Under a catapult-launched aircraft two parallel rails take the launcher's push. At each end a part must tie them to the landing gear's mount. Two per aircraft, 60 a year.

Datum: the mount's underside on the centreline, x forward.

- The rails' inner faces stand 27 to each side. Each rail has 5.5 mm holes at x -13 and 13, 10 below the datum, and its top edge lies 9 above them.
- Above the datum lie strut roots 5 thick with 6.6 mm holes, 13 to each side at x 0, and over them a plate 8 thick tapped M6.
- The same M6 screws go in from below and must come out without taking the rails apart.
- The push is 2.94 kN along x; either end may have to take all of it.
- Length along x: at most 44.
- Wet grass, grit and vibration.

The part is a solid tie between two side faces and one top face, all loaded in shear. I mill it from 6061-T6 bar: 42 long, 54 wide to fill the space between the rails, and 20 high. The rails' top edges then stay 1 mm below the struts.

Four blind M5 threads, 12 deep, take the rails' screws. If one end carries everything, each has 2,943 / 4 = 736 N. The two M6 screws have 1,472 N each, or 1,472 / 20.1 = 73 MPa in shear even without friction.

Their 6.6 mm holes are counterbored 11 mm wide and 16 deep from below. That leaves 4 mm under the head, so an M6 x 16 screw passes the strut and gets 7 mm of thread in the plate. The counterbores keep 5 mm of metal to the M5 threads.

The part in build123d (millimetres):

```python
"""Keel block. The origin is the block's centre, 10 mm below the brief's datum."""

import functools
import math
from build123d import *

PITCHES = {2: 0.4, 2.5: 0.45, 3: 0.5, 4: 0.7, 5: 0.8, 6: 1, 10: 1.5}  # ISO coarse threads
STRUT_BOLTS = (13, 39)
KEEL_HALF = 27
KEEL_BLOCK = (42, 20)
KEEL_SCREW_X = 13
ADD = Mode.ADD
CUT = Mode.SUBTRACT
HERE = Location()


def sin(degrees):
    return math.sin(math.radians(degrees))


def tan(degrees):
    return math.tan(math.radians(degrees))


def corners(x, y):
    return [(x, y), (-x, y), (-x, -y), (x, -y)]


def on(origin, up, x=None):
    return Plane(origin, x_dir=x, z_dir=up).location


def point(place, x=0, y=0, z=0):
    return (place * Pos(x, y, z)).position


def way(place, x, y, z):
    return point(place, x, y, z) - place.position


def outline(*spots):
    """A face through corners (x, y), or (x, y, radius) where they are rounded."""
    edges, ends = [], []
    for before, here, after in zip(spots[-1:] + spots[:-1], spots, spots[1:] + spots[:1]):
        p = Vector(*here[:2])
        if len(here) == 2:
            ends.append((p, p))
            continue
        u, v = (Vector(*before[:2]) - p).normalized(), (Vector(*after[:2]) - p).normalized()
        half = u.get_angle(v) / 2
        ends.append((p + u * (here[2] / tan(half)), p + v * (here[2] / tan(half))))
        edges.append(Edge.make_three_point_arc(ends[-1][0], p + (u + v).normalized() * (here[2] / sin(half) - here[2]), ends[-1][1]))
    edges += [Edge.make_line(a[1], b[0]) for a, b in zip(ends, ends[1:] + ends[:1]) if (a[1] - b[0]).length > 1e-6]
    return upward(Face(Wire(edges)))


def upward(face):
    return face if face.normal_at().Z > 0 else -face


def oblong(x0, x1, y0, y1, r=0):
    return outline(*[(x, y, r) if r else (x, y) for x, y in ((x0, y0), (x1, y0), (x1, y1), (x0, y1))])


def slab(face, z0, z1, mode=ADD, at=HERE):
    """Extrudes a sketch, drawn on the XY plane of at, from z0 to z1."""
    extrude(at * Pos(0, 0, z0) * face, amount=z1 - z0, dir=way(at, 0, 0, 1), mode=mode)


def block(x0, x1, y0, y1, z0, z1, mode=ADD, r=0, at=HERE):
    slab(oblong(x0, x1, y0, y1, r), z0, z1, mode, at)


def rod(d, a, b, mode=ADD, at=HERE):
    a, b = point(at, *a), point(at, *b)
    with BuildSketch(Plane(a, z_dir=b - a)) as disc:
        Circle(d / 2)
    extrude(disc.sketch, amount=(b - a).length, mode=mode)


def bore(d, a, b, at=HERE):
    rod(d, a, b, CUT, at)


def posts(d, spots, z0, z1, mode=ADD, at=HERE):
    with BuildSketch() as discs:
        with Locations(*spots):
            Circle(d / 2)
    slab(discs.sketch, z0, z1, mode, at)


def holes(d, spots, z0, z1, at=HERE):
    posts(d, spots, z0, z1, CUT, at)


def tapped(d, depth, at):
    """A blind thread down the z axis of at, and its tap drill's further depth."""
    bore(d, (0, 0, 0), (0, 0, -depth), at)
    bore(d - PITCHES[d], (0, 0, 0), (0, 0, -drilled_depth(d, depth)), at)


def drilled_depth(d, depth):
    return depth + math.ceil(6 * PITCHES[d]) / 2


KEEL_TAP_DEPTH, KEEL_COUNTERBORE = 12, (11, 16)
KEEL_TAPS = [on((x, y, 0), (0, y, 0)) for x, y in corners(KEEL_SCREW_X, KEEL_HALF)]
KEEL_BOLTS = [(0, s * STRUT_BOLTS[0]) for s in (1, -1)]


def keel_bar(length, height):
    with BuildPart() as bar:
        block(-length / 2, length / 2, -KEEL_HALF, KEEL_HALF, -height / 2, height / 2, r=2)
        for place in KEEL_TAPS:
            tapped(5, KEEL_TAP_DEPTH, place)
    return bar.part


@functools.cache
def make_keel_block():
    low = -KEEL_BLOCK[1] / 2
    with BuildPart() as clamp:
        add(keel_bar(*KEEL_BLOCK))
        holes(6.6, KEEL_BOLTS, low, -low)
        holes(KEEL_COUNTERBORE[0], KEEL_BOLTS, low, low + KEEL_COUNTERBORE[1])
    return clamp.part


result = make_keel_block()
```
